- Takes the torque of a robot's elbow motor across the forearm to the reducer: 22 N·m lasting, 60 N·m peak, up to 3,000 rpm, both ways.
- Datum: the shoulder on the motor's shaft; distances run toward the reducer.
- Motor shaft: 32 mm, 53 mm long, with a 10 mm key that ends at 45 mm.
- Reducer: a splined sleeve, module 1.5, 20 teeth, from 210 to 245 mm. The sleeve has its own bearings.
- A lip seal for a 34 mm shaft lies from 185 to 192 mm, with oil beyond it.
- A turning tube, 50 mm across, crosses at 110 mm; its axis passes 45 mm from this one.
- The part goes in and out with the motor, through the seal. It must not creep along the shaft.
- 1,000 a year.

The front end must pass the seal from the motor's side, so nothing ahead of the hub is thicker than the seal's 34 mm. The hub is 50 mm, the long land 34 mm, and the spline 31 mm over its teeth. Full teeth of this module would measure 33 mm, too thick for the seal: a free lip is 1 mm or more narrower than its shaft, so the ends of the teeth would cut it on the way in and out. At 31 mm, where a lead-in for such a seal starts, they pass inside the free lip; both their ends are also bevelled by 1 mm and brushed round. About 2 mm of each tooth's height still bears in the sleeve, and 60 N·m presses on the flanks with only 60,000 / (14.5 × 20 × 2 × 33) = 3 MPa. A sharp front edge on the land, at 195 mm, would cut the lip on the way in, so this edge has a polished 30° lead-in, 1.5 mm deep and 2.6 mm long; the full 34 mm still reaches 192.4 mm, just past the seal. The land also runs under the crossing tube, with 45 − 25 − 17 = 3 mm between them.

Before the spline a 25 mm neck lets the hob run out. It is the thinnest section, and 60 N·m loads it to only 20 MPa; length and clearance set the sizes here, not strength.

16MnCr5 is turned, hobbed and slotted. Teeth and land are then case-hardened, the teeth against wear in the sleeve and the land against wear under the seal's lip, which rubs at 5.3 m/s and needs about 55 HRC. Land and bore are ground.

The hub's socket is 58 mm deep. Its keyway stops at 46 mm in a turned groove, 5 mm wide, where the slotting tool drops its chips. The bore is 0.025 mm wider than the shaft, and retaining compound fills that gap, so that the hub can't rock or fret as the torque reverses. The compound and an M6 set screw, square to the key, hold the part endwise.

The model, in FreeCAD:

```python
"""Elbow pinion."""

import math
import FreeCAD as App
import Part
from FreeCAD import Vector

BONDED = 0.05
EDGE = 0.5


def polar(r, angle):
    return Vector(r * math.cos(math.radians(angle)), r * math.sin(math.radians(angle)), 0)


def involute(angle):
    return math.tan(angle) - angle


def half_tooth(module, teeth, r, backlash):
    """Half the angle that a 20 degree involute tooth takes up at radius r."""
    pitch_r, pressure = module * teeth / 2, math.radians(20)
    base_r = pitch_r * math.cos(pressure)
    return math.pi / 2 / teeth - backlash / 2 / pitch_r + involute(pressure) - involute(math.acos(min(base_r / r, 1)))


ELBOW_SPIGOT_L = 55
MOTOR_SHAFT_D = 32
MOTOR_KEY_W = 10
MOTOR_KEY_PROUD = 3.3
MOTOR_SHOULDER = 5
ELBOW_SEAT = -150
A3_MOTOR_Y = 115
SPLINE_M, SPLINE_Z, SPLINE_L, SPLINE_PLAY = 1.5, 20, 33, 0.1
SPLINE_D, TOOTH_BEVEL = 31, 1  # over the teeth, which are cut down to pass the seal's lip; their bevelled ends are brushed round
SEAL_LEAD = (1.5, 2.6)  # depth and length of the polished lead-in that opens the seal's lip
PINION_GAP, PINION_SOCKET, PINION_KEYWAY = MOTOR_SHOULDER, 58, 46
LOCK_D, LOCK_Z, LOCK_DEPTH = 6, 34, 9.5  # a set screw, square to the key, holds each pinion endwise
RELIEF_W = 5  # a blind keyway runs out into a turned groove, in which the slotting tool drops its chips


def spline_outline(module, teeth):
    """Involute teeth."""
    pitch_r = module * teeth / 2
    radii = [pitch_r - 1.25 * module, pitch_r - 0.55 * module, pitch_r, pitch_r + 0.5 * module, pitch_r + module]
    flank = [(r, math.degrees(half_tooth(module, teeth, r, SPLINE_PLAY))) for r in radii]
    flank[0] = (flank[0][0], flank[0][1] + 0.7)
    tooth = [(r, -a) for r, a in flank] + flank[::-1]
    points = [polar(r, a + 360 * k / teeth) for k in range(teeth) for r, a in tooth]
    return Part.Face(Part.makePolygon(points + points[:1]))


length = A3_MOTOR_Y - ELBOW_SEAT - PINION_GAP - ELBOW_SPIGOT_L + 5 + SPLINE_L
spline_z = length - SPLINE_L
land_z = spline_z - 15
body_r, land_r, neck_r, spline_r = 50 / 2, 34 / 2, 25 / 2, SPLINE_D / 2
bore_r = (MOTOR_SHAFT_D + BONDED / 2) / 2
relief_r = 40.5 / 2
lead_deep, lead_l = SEAL_LEAD

# (radius, level) corners, up the outside and back down the bore
profile = [
    (body_r - EDGE, 0),
    (body_r, EDGE),
    (body_r, 66 - EDGE),
    (body_r - EDGE, 66),
    (land_r, 66),
    (land_r, land_z - lead_l),
    (land_r - lead_deep, land_z),
    (neck_r, land_z),
    (neck_r, spline_z),
    (spline_r - TOOTH_BEVEL, spline_z),
    (spline_r, spline_z + TOOTH_BEVEL),
    (spline_r, length - TOOTH_BEVEL),
    (spline_r - TOOTH_BEVEL, length),
    (0, length),
    (0, PINION_SOCKET),
    (bore_r, PINION_SOCKET),
    (bore_r, PINION_KEYWAY + RELIEF_W),
    (relief_r, PINION_KEYWAY + RELIEF_W),
    (relief_r, PINION_KEYWAY),
    (bore_r, PINION_KEYWAY),
    (bore_r, EDGE),
    (bore_r + EDGE, 0),
]
points = [Vector(r, 0, z) for r, z in profile]
shaft = Part.Face(Part.makePolygon(points + points[:1])).revolve(Vector(0, 0, 0), Vector(0, 0, 1), 360)

# the gaps between the spline's teeth
teeth = spline_outline(SPLINE_M, SPLINE_Z).extrude(Vector(0, 0, SPLINE_L))
teeth.translate(Vector(0, 0, spline_z))
gaps = Part.makeCylinder(40 / 2, SPLINE_L, Vector(0, 0, spline_z)).cut(teeth)
shaft = shaft.cut(gaps)

keyway = Part.makeBox(MOTOR_SHAFT_D / 2 + MOTOR_KEY_PROUD, MOTOR_KEY_W, PINION_KEYWAY, Vector(0, -MOTOR_KEY_W / 2, 0))
shaft = shaft.cut(keyway)

lock = Part.makeCylinder(LOCK_D / 2, LOCK_DEPTH + 2, Vector(0, body_r - LOCK_DEPTH, LOCK_Z), Vector(0, 1, 0))
shaft = shaft.cut(lock)

result = shaft.removeSplitter()
Part.show(result)
```
